Between case and glass of a pressure gauge we need a ring that carries the foam gasket and frames the white dial.

Heights are from the case's rim, forward positive. The rim is 98.5 mm across and 0.8 mm wide. The dial, 93 mm across with an 81 mm scale, has its front at 1.1 mm and must not be touched. The gasket, 95.6 mm outside and 90 mm inside, needs its seat at 9.0 mm. The glass, 95 mm across, starts at 11.0 mm.

The bezel round it has a 99 mm bore; its front wall, with an 89 mm opening, starts at 13.0 mm. At nine o'clock its hook, 7.1 mm wide, reaches in to 48.3 mm radius; the ring must pass it from behind.

A hand may press 100 N through 20 mm of the rim. Rooms to 60 °C, water to 150 °C; 200,000 a year.

I make the ring as a channel, open to the rear, with 1.1 mm walls. A solid ring would sink in the mould. White ABS needs no paint beside the dial.

The outer wall is 98.6 mm across and stands on the case's rim. The worst push falls across the hook's 8 mm gap, where only 12 mm of wall bears, and gives 100 / (12 × 0.8) = 10.4 MPa there, which ABS takes. The web is the gasket's seat at 9 mm. A lip 3.3 mm higher, with a 96 mm bore, centres gasket and glass and stops 0.7 mm short of the bezel, so the foam does the clamping.

The inner wall slopes from 89.5 mm at the top to 86.5 mm at its foot. It hides the dial's edge and ends 0.5 mm above it.

At nine o'clock an 8 mm gap in the outer wall lets the hook pass. The round upright faces have 1 degree of draft. So have the gap's sides and back: parallel to the mould's pull, the two sides would drag along the steel for their whole 12.3 mm. The gap therefore widens from 8 mm at the foot to 8.4 mm at the lip. ABS softens near 95 °C, so the rim's warmth is to be tested.

The part in FreeCAD (millimetres):

```python
"""Spacer. A channel ring: the outer wall stands on the case's rim, the lip seats gasket and glass, the inner wall clears the dial."""

from math import radians, tan
import FreeCAD as App
import Part
from FreeCAD import Vector

DEPTH = 45
END_PLAY = 0.1
RIM_W = 31.5
BEZEL_T = 0.5
HOOK_ANGLE = 180
HOOK_SLOT = (8, 3)
WINDOW_T = 2
GASKET_D = 95.6
GASKET_T = 3
GASKET_SQUEEZE = 1
WINDOW_W = DEPTH - BEZEL_T - WINDOW_T
GASKET_W = WINDOW_W - GASKET_T + GASKET_SQUEEZE
SPACER_BORES, SPACER_WALL, DRAFT = (86.5, 89.5), 1.1, 1
SPACER_D, LIP_BORE, LIP_H, DIAL_GAP = 98.6, 96, 3.3, 0.5
DIAL_W = 32.6

high, low = GASKET_W - RIM_W, DIAL_W + DIAL_GAP - RIM_W
outer, lip, foot, top = (d / 2 for d in (SPACER_D, LIP_BORE, *SPACER_BORES))
wall, lean = SPACER_WALL, tan(radians(DRAFT))

section = [(foot, low), (foot + wall, low), (top + wall, high - wall), (outer - wall - high * lean, high - wall),
           (outer - wall, 0), (outer, 0), (outer - (high + LIP_H) * lean, high + LIP_H),
           (lip + LIP_H * lean, high + LIP_H), (lip, high), (top, high)]
points = [Vector(x, 0, z) for x, z in section]
profile = Part.Face(Part.makePolygon(points + points[:1]))
spacer = profile.revolve(Vector(0, 0, 0), Vector(0, 0, 1), 360)

# both corners of the channel's floor, above and below, and the lip's outer rim
corners = []
for e in spacer.Edges:
    if isinstance(e.Curve, Part.Circle):
        z = e.Curve.Center.z
        on_floor = abs(z - high) < 1e-4 or abs(z - (high - wall)) < 1e-4
        on_rim = abs(z - (high + LIP_H)) < 1e-4 and e.Curve.Radius > lip + wall / 2
        if on_floor or on_rim:
            corners.append(e)
spacer = spacer.makeFillet(wall / 2, corners)

# the bezel's hook passes here; the gap's sides and back have draft too, and open toward the lip
back, side, rise = GASKET_D / 2 - END_PLAY, HOOK_SLOT[0] / 2, high + LIP_H
flare = rise * lean
gap = [Vector(back, -side, 0), Vector(back, side, 0),
       Vector(back - flare, side + flare, rise), Vector(back - flare, -side - flare, rise)]
slot = Part.Face(Part.makePolygon(gap + gap[:1])).extrude(Vector(2 * wall, 0, 0))
spacer = spacer.cut(slot.rotated(Vector(0, 0, 0), Vector(0, 0, 1), HOOK_ANGLE))

result = spacer
Part.show(result)
```
